We need the fixed housing of a desktop robot arm, 50 a year, without tooling. Heights are from its lower edge, which a cover closes; distances are from the vertical turning axis. The inner ring of a 50.8 x 63.5 x 6.35 bearing sits at height 53, under a hub with a 36.2 bore and four M3 screws on a 42.6 circle. A 76 mm cup turns round the bearing and reaches 1 mm below that seat. A belt at height 43 joins a 41 mm pulley on the axis to a NEMA 17 motor 68.6 behind it, shaft down, with 3 mm of tension travel. The turning part weighs 1.7 kg and tilts with 2 N m. Its two cheeks hang beside the housing, their rear edges 33 forward and 30.5 to 40 sideways; they must stop at +33 degrees and pass freely to -95. Four M4 screws come up from the bench. A 32 mm neck joins the pulley to the turning part through the roof, and a Hall switch over the pulley finds home. The cover is 8 high, is held by three M3 screws and carries the controller, whose three plugs go in through the housing's left side, 42 to 72 behind the axis and below height 11.

The shape follows the belt: a round drum of 43.5 radius about the axis and a 50 mm wide box back to 95 for the motor. The cheeks' inner corners pass at a radius of 44.9, so the drum clears them by 1.4. Their outer corners would meet the box's side only at about -100 degrees. A lug on the drum catches one cheek at +33.

I print it upright in PETG, so the motor's face and the bearing's seat are top surfaces. Walls are 2 mm and the roof 5, thickened downward by 2.5 round the bearing, with three 45-degree struts against the tilt. A 77 mm groove lets the cup run free, 0.5 above its floor, and a 36 mm spigot centres the hub. The motor's holes are slots with 3 mm of travel. Heat-set inserts take the M3 and M4 screws, since threads in PETG would wear.

The part in FreeCAD (millimetres):

```python
"""Base. z = 0 is the bench, under the 8 mm cover, so the base's lower edge lies at z = 8; x points forward, away from the motor."""

import math

import FreeCAD as App
import Part
from FreeCAD import Vector

LEAD_IN = 0.4
GAP = 1  # between the pulley and the roof over it
WAIST_RANGE = (-95, 33)
TRACK = 7
RIM = 1
LOW_CENTRES = 68.6  # 224 mm loop
TENSION = 3  # travel of each motor in its slots
MOTOR_HOLES = 31
PILOT_D = 22
PLUG_WAY = (11, 5)  # passes a JST PHR-4 on its lead
M3_CLEAR = 3.4
M3_GRIP = 3.5
WASHER_ROOM = 7.5
INSERT_L = 4
M3_INSERT_D = 4
M4_INSERT_D = 5
WAIST_BEARING = (50.8, 63.5, 6.35, 56.9)  # KA020XP0, four-point contact: takes weight, belt pull and tilting moment
WAIST_BORE = WAIST_BEARING[0]
COVER_H = 8
BASE_H, BASE_R, BOX_L, BOX_W = 55, 43.5, 95, 50
WALL, ROOF = 2, 5
ROOF_Z = COVER_H + BASE_H
STRUT_W, STRUT_T, STRUT_Z = 10, 3.5, 39.5
STRUT_ROOT = 2  # fills the sharp corners above each strut
PAD_Z, PAD_R = 55.5, 22.5  # the roof is thicker under the bearing, and hollowed over the pulley
BOSSES, BOSS_T, BOSS_R = [(BOX_L, 180, 25), (BASE_R, -36, 20), (BASE_R, 36, 20)], 12.5, 5.5  # on the wall: distance, angle, width
COVER_SCREWS = [(-88, 0), (27, -25), (27, 25)]
TABLE_SCREWS = [(x, side * y) for x, y in ((-88, 7), (32, 18)) for side in (-1, 1)]  # 4 x M4, through the cover into the base
TABLE_DEPTH = 16  # a screw may stand 14 to 24 out of the table
BASE_BELT_Z = 51
WAIST_STOP = (37, 10)  # on the drum's +y side: how far out it catches the cheek, and its height
WAIST_Z, RING_PLAY = ROOF_Z - 2, 0.5
BEARING_LIP = 1
LIP_W = 2
CUP_D = 76
HUB_BORE = 36.2
HUB_SCREW_R = 21.3
SPIGOT_D, ROOF_HOLE_D = HUB_BORE - 0.2, 33.4  # centres the hub
BASE_PULLEY_TOP = BASE_BELT_Z + TRACK / 2 + RIM
CHEEK_STEP_X = 33
HALL = (3, 4.1, 1.5)  # TO-92S
HALL_ROOM = 0.2
WAIST_HALL_ANGLE = 90
WAIST_HALL_Z = BASE_PULLEY_TOP + GAP + HALL[2]
WAIST_HALL_WAY = 27
BOARD_Z = 5
BOARD_T = 1.6
PORTS = {"USB": -71.8, "supply": -55.9, "stop": -42.4}
PORT_MARGIN, PORT_TOP = 7.5, 19  # of their opening in the box's side wall at +y

ORIGIN, Z_AXIS = Vector(0, 0, 0), Vector(0, 0, 1)


def polar(r, angle):
    return r * math.cos(math.radians(angle)), r * math.sin(math.radians(angle))


MOTOR_SCREWS = [(x * MOTOR_HOLES / 2, y * MOTOR_HOLES / 2) for x, y in ((1, 1), (1, -1), (-1, -1), (-1, 1))]
HUB_SCREWS = [polar(HUB_SCREW_R, a) for a in (45, 135, 225, 315)]


def section(points, y=0):
    """A face parallel to the XZ plane, from points (x, z)."""
    corners = [Vector(x, y, z) for x, z in points]
    return Part.Face(Part.makePolygon(corners + corners[:1]))


def turned(*points):
    """A half section (radius, z), revolved about Z."""
    return section(points).revolve(ORIGIN, Z_AXIS, 360)


def keyhole(z, height, inset=0):
    """The base in plan, extruded."""
    r, left, side = BASE_R - inset, inset - BOX_L, BOX_W / 2 - inset
    neck = -math.sqrt(r ** 2 - side ** 2)
    a, b = Vector(neck, -side, z), Vector(neck, side, z)
    c, d = Vector(left, side, z), Vector(left, -side, z)
    plan = Part.Wire([
        Part.Arc(a, Vector(r, 0, z), b).toShape(),
        Part.LineSegment(b, c).toShape(),
        Part.LineSegment(c, d).toShape(),
        Part.LineSegment(d, a).toShape(),
    ])
    return Part.Face(plan).extrude(Vector(0, 0, height))


def bosses(z, height):
    """They take the screws of cover and table."""
    room = keyhole(z, height, WALL / 2)
    solids = []
    for distance, angle, width in BOSSES:
        block = Part.makeBox(2 * BOSS_T, width, height, Vector(-BOSS_T, -width / 2, 0))
        block = block.makeFillet(BOSS_R, [e for e in block.Edges if e.BoundBox.ZLength > height / 2])
        x, y = polar(distance, angle)
        place = App.Placement(Vector(x, y, z), App.Rotation(Z_AXIS, angle))
        solids.append(block.transformed(place.toMatrix()).common(room))
    return solids


def holes(screws, diameter, z, depth):
    """Holes from z upwards."""
    return [Part.makeCylinder(diameter / 2, depth, Vector(x, y, z)) for x, y in screws]


def motor_slots(z, height, width, screws=MOTOR_SCREWS):
    """Slots along x, at the motor's screws, from z upwards."""
    half, r = TENSION / 2, width / 2
    slots = []
    for sx, sy in screws:
        x = sx - LOW_CENTRES
        a, b = Vector(x - half, sy - r, z), Vector(x + half, sy - r, z)
        c, d = Vector(x + half, sy + r, z), Vector(x - half, sy + r, z)
        outline = Part.Wire([
            Part.LineSegment(a, b).toShape(),
            Part.Arc(b, Vector(x + half + r, sy, z), c).toShape(),
            Part.LineSegment(c, d).toShape(),
            Part.Arc(d, Vector(x - half - r, sy, z), a).toShape(),
        ])
        slots.append(Part.Face(outline).extrude(Vector(0, 0, height)))
    return slots


def ports():
    """One opening in the box's side wall at +y for the plugs of USB, supply and stop button."""
    height = PORT_TOP - BOARD_Z - BOARD_T
    return Part.makeBox(PORTS["stop"] - PORTS["USB"] + 2 * PORT_MARGIN, BASE_R, height,
                        Vector(PORTS["USB"] - PORT_MARGIN, 0, PORT_TOP - height))


ceiling, inner_r = ROOF_Z - ROOF, BASE_R - WALL
base = keyhole(COVER_H, BASE_H).cut(keyhole(COVER_H, BASE_H - ROOF, WALL))

# three struts from the wall up to the roof
foot, rise = inner_r + WALL / 4, ceiling - STRUT_Z
heel, toe = STRUT_Z + STRUT_T + STRUT_ROOT, foot - rise + STRUT_T + STRUT_ROOT
strut = section([(foot, STRUT_Z), (foot, heel), (foot - STRUT_ROOT, heel), (toe, ceiling - STRUT_ROOT), (toe, ceiling),
                 (foot - rise, ceiling)], -STRUT_W / 2).extrude(Vector(0, STRUT_W, 0))
for angle in (0, 120, 240):
    base = base.fuse(strut.rotated(ORIGIN, Z_AXIS, angle))
base = base.removeSplitter()

# bosses for the screws of cover and table
for boss in bosses(COVER_H, TABLE_DEPTH + WALL):
    base = base.fuse(boss)
base = base.removeSplitter()
base = base.cut(holes(TABLE_SCREWS, M4_INSERT_D, COVER_H, TABLE_DEPTH))
base = base.cut(holes(COVER_SCREWS, M3_INSERT_D, COVER_H, INSERT_L + 2))

# the bearing's place: a pad under the roof, a groove in which the cup runs free, a seat for the inner ring, a spigot for the hub
hollow, hole, spigot, seat, groove = BASE_PULLEY_TOP + GAP, ROOF_HOLE_D / 2, SPIGOT_D / 2, WAIST_BORE / 2 + LIP_W, CUP_D / 2 + RING_PLAY
pad = turned((0, hollow), (PAD_R, hollow), (PAD_R, PAD_Z), (foot, PAD_Z), (foot, ceiling), (0, ceiling))
base = base.fuse(pad).removeSplitter()
floor = WAIST_Z - BEARING_LIP - RING_PLAY
base = base.cut(turned((0, hollow), (hole + LEAD_IN, hollow), (hole, hollow + LEAD_IN), (hole, ROOF_Z), (spigot - LEAD_IN, ROOF_Z),
                       (spigot, ROOF_Z - LEAD_IN), (spigot, WAIST_Z), (seat, WAIST_Z), (seat, floor), (groove, floor),
                       (groove, ROOF_Z + 1), (0, ROOF_Z + 1)))
base = base.cut(holes(HUB_SCREWS, M3_INSERT_D, PAD_Z, WAIST_Z - PAD_Z))

# stop of the waist
reach, height = WAIST_STOP
stop = Part.makeBox(reach / 2, reach / 2, height, Vector(CHEEK_STEP_X - reach / 2, reach / 2, ROOF_Z - height))
stop = stop.cut(Part.makeCylinder(BASE_R - WALL / 2, height, Vector(0, 0, ROOF_Z - height)))
base = base.fuse(stop.rotated(ORIGIN, Z_AXIS, WAIST_RANGE[1])).removeSplitter()

# the motor's face: NEMA 17
base = base.cut(motor_slots(ceiling, ROOF, PILOT_D + 0.5, [(0, 0)]))
base = base.cut(motor_slots(ceiling, ROOF, M3_CLEAR))
base = base.cut(motor_slots(ceiling, ROOF - M3_GRIP, WASHER_ROOM))

# slot for the motor's lead, groove for the home switch and its lead, opening for the plugs
base = base.cut(Part.makeBox(*PLUG_WAY, ROOF, Vector(-LOW_CENTRES - PLUG_WAY[0] / 2, WALL - BOX_W / 2, ceiling)))
hall_w = HALL[1] + HALL_ROOM
hall_way = Part.makeBox(WAIST_HALL_WAY, hall_w, WAIST_HALL_Z - PAD_Z, Vector(0, -hall_w / 2, PAD_Z))
base = base.cut(hall_way.rotated(ORIGIN, Z_AXIS, WAIST_HALL_ANGLE))
base = base.cut(ports())

result = base.removeSplitter()
Part.show(result)
```
